A camera pedestal of 17.5 kg turns about a fixed upright spindle, and this part carries its bearings. Heights run from the underside of the pedestal's 10 mm floor, which has a 52 mm bore and room for four M4 screws from above on a 60 mm circle. Two 30 x 42 x 7 mm bearings sit at 0 to 7 mm and 59 to 66 mm; a spacer of 34 mm diameter on the spindle parts their inner rings. Above 66 mm comes a fixed gear, and the spindle widens to a collar at -12 mm. A 35 x 47 x 7 mm shaft seal must fit below the lower bearing, against rain and spray. A person leaning on the cameras puts 50 N m of tilt on the bearings. One goes into each robot, 100 a year.

Everything here is round and about one axis, so the hub is turned from 6061 tube in two chuckings and then drilled.

With bearing centres 59 mm apart, the 50 N m becomes about 850 N at each bearing, which this thin size carries. Both outer rings are pressed into seats 0.02 mm under size, because they turn with the pedestal. Between the seats the bore narrows to 38 mm. That forms both shoulders and clears the spacer by 2 mm all round.

The body is 51.96 mm in diameter and centres itself in the floor's bore. A flange of 68 mm, 10 mm thick, lies under the floor and takes the four M4 threads. The same 10 mm houses the seal in a 47 mm seat, 7.5 mm deep, open downward. The flange ends 2 mm above the spindle's collar. Anodising protects the outside.

The model, in OpenSCAD:

```openscad
// Pan hub. Seats for two bearings 30 x 42 x 7 and a seal 35 x 47 x 7.
// z = 0 is the top of the pedestal's floor; its underside, from which the brief measures, is at z = -10.

$fn = 96;
eps = 0.01;

TIGHT = 0.02;
TILT_Z = 815;
PED_Z = 692;
PED_FLOOR = 10;
GEAR_HUB = 19;
WORM_C = 48;
HUB_PCD = 60;

WORM_Z = TILT_Z - PED_Z - WORM_C;
HUB_TOP = WORM_Z - GEAR_HUB;

// A plain hole down from the current place.
module drilled(diameter, depth) {
    translate([0, 0, -depth - eps])
        cylinder(d = diameter, h = depth + 2 * eps);
}

// Places evenly spaced on a circle.
module circle_of(diameter, count = 4, start = 45) {
    for (k = [0 : count - 1])
        rotate([0, 0, start + 360 * k / count])
            translate([diameter / 2, 0, 0])
                children();
}

module hub_blank() {
    low = -PED_FLOOR - 10;
    under = -PED_FLOOR;
    bore = (42 - TIGHT) / 2;
    rotate_extrude()
        polygon([
            [24, low], [33.5, low], [34, low + 0.5], [34, under],
            [25.98, under], [25.98, HUB_TOP - 1], [25, HUB_TOP],
            [21.5, HUB_TOP], [bore, HUB_TOP - 0.5], [bore, HUB_TOP - 7], [19, HUB_TOP - 7],
            [19, under + 7], [bore, under + 7], [bore, low + 7.5],
            [23.5, low + 7.5], [23.5, low + 0.5]
        ]);
}

difference() {
    hub_blank();
    translate([0, 0, -PED_FLOOR])
        circle_of(HUB_PCD)
            drilled(4, 10);
}
```
